A glowing line runs right round the base of a restaurant robot, in the seam between its lower covers and its lid. This piece closes the seam and turns a strip of LEDs into an even line.
- Base outline: 446 mm wide, from 311 mm ahead of the drive axle to 296 mm behind it, with corner radii of 97 mm in front and 62 behind.
- Seam: 5.6 mm high. Its middle lies 208 mm above the floor, and ahead of 197 mm in front of the axle it falls at 20 degrees towards the nose, with a bend radius of 120 mm.
- The lid is fixed to its top face.
- LED strip: 4 by 4 mm, flexible, shining outwards; it needs a surface above it to stick to.
- Wiped daily; 1,500 a year.

An even line needs some depth of material between LEDs and eye, so the face wall is 5.5 mm thick, in a light-spreading acrylic. Behind it the section is an L. A 1.5 mm flange runs inwards along the top to a total depth of 9.5 mm, and the corner under it is a rebate about 4 mm square. The strip sticks under the flange and shines straight out through the face.

I mould it as one closed ring, because a joint would show as a dark mark when lit. The ring follows the dip at the nose, so the mould's parting does too. The walls have 0.8 degrees of draft. With that draft the face stays within 1 mm of the base outline. Even a closed ring has one weld line, where the melt meets after running round both ways, and it can show when lit. So the first gate goes at the middle of the nose, and the weld falls at the rear, where few people look. That is nearly 1 m of flow each way, far for acrylic from one gate, so valve gates along both sides open in turn once the melt has passed them, which adds no further weld. All gates sit on the underside, out of sight. The flat top gives the lid a continuous surface to be bonded to.

CAD program (CadQuery, mm):

```python
"""Base light line."""

import math
import cadquery as cq

BASE_HALF, BASE_FRONT, BASE_BACK, BASE_R = 223, -311, 296, (97, 62)
BASE_LINE = [(-400, 133), (-197, 208, 120), (400, 208)]  # middle of the light line, (y, z)
LINE_HEIGHT = 5.6
LINE_FACE = 5.5
LINE_FLANGE = 1.5
GAP = LINE_HEIGHT / 2

Z0, Z1, INSET, WIDTH, LEAN = 150, 215, -0.2, 9.5, 0.8


def outline(z, inset):
    """The wire of the base plan at height z, each side moved inward by inset."""
    x, y0, y1 = BASE_HALF - inset, BASE_FRONT + inset, BASE_BACK - inset
    r0, r1 = (r - inset for r in BASE_R)
    return (
        cq.Workplane("XY", origin=(0, 0, z))
        .moveTo(x, y0 + r0)
        .lineTo(x, y1 - r1)
        .tangentArcPoint((x - r1, y1), relative=False)
        .lineTo(-x + r1, y1)
        .tangentArcPoint((-x, y1 - r1), relative=False)
        .lineTo(-x, y0 + r0)
        .tangentArcPoint((-x + r0, y0), relative=False)
        .lineTo(x - r0, y0)
        .tangentArcPoint((x, y0 + r0), relative=False)
        .close()
        .val()
    )


def prism(inset):
    """The base plan carried upward; it narrows toward the top by LEAN (degrees)."""
    top = inset + (Z1 - Z0) * math.tan(math.radians(LEAN))
    return cq.Workplane(obj=cq.Solid.makeLoft([outline(Z0, inset), outline(Z1, top)], True))


def below(lift):
    """All that lies under the light line of the side view, raised square to itself by lift."""
    (ya, za), (yb, zb, bend), (yc, _) = BASE_LINE
    slope = math.atan2(zb - za, yb - ya)
    sin, cos = math.sin(slope), math.cos(slope)
    y, z = yb + bend * math.tan(slope / 2), zb - bend  # centre of the bend
    r = bend + lift
    return (
        cq.Workplane("YZ")
        .moveTo(ya - lift * sin, za + lift * cos)
        .lineTo(y - r * sin, z + r * cos)
        .tangentArcPoint((y, z + r), relative=False)
        .lineTo(yc, zb + lift)
        .lineTo(yc, -200)
        .lineTo(ya - lift * sin, -200)
        .close()
        .extrude(400, both=True)
    )


# The room behind the light line's face wall, up to its top flange
rebate = prism(INSET + LINE_FACE).intersect(below(GAP - LINE_FLANGE))

# A translucent ring that lies in a seam and spreads the light of the LED neon behind its face
result = (
    prism(INSET)
    .intersect(below(GAP))
    .cut(prism(INSET + WIDTH))
    .cut(below(-GAP))
    .cut(rebate)
)
```
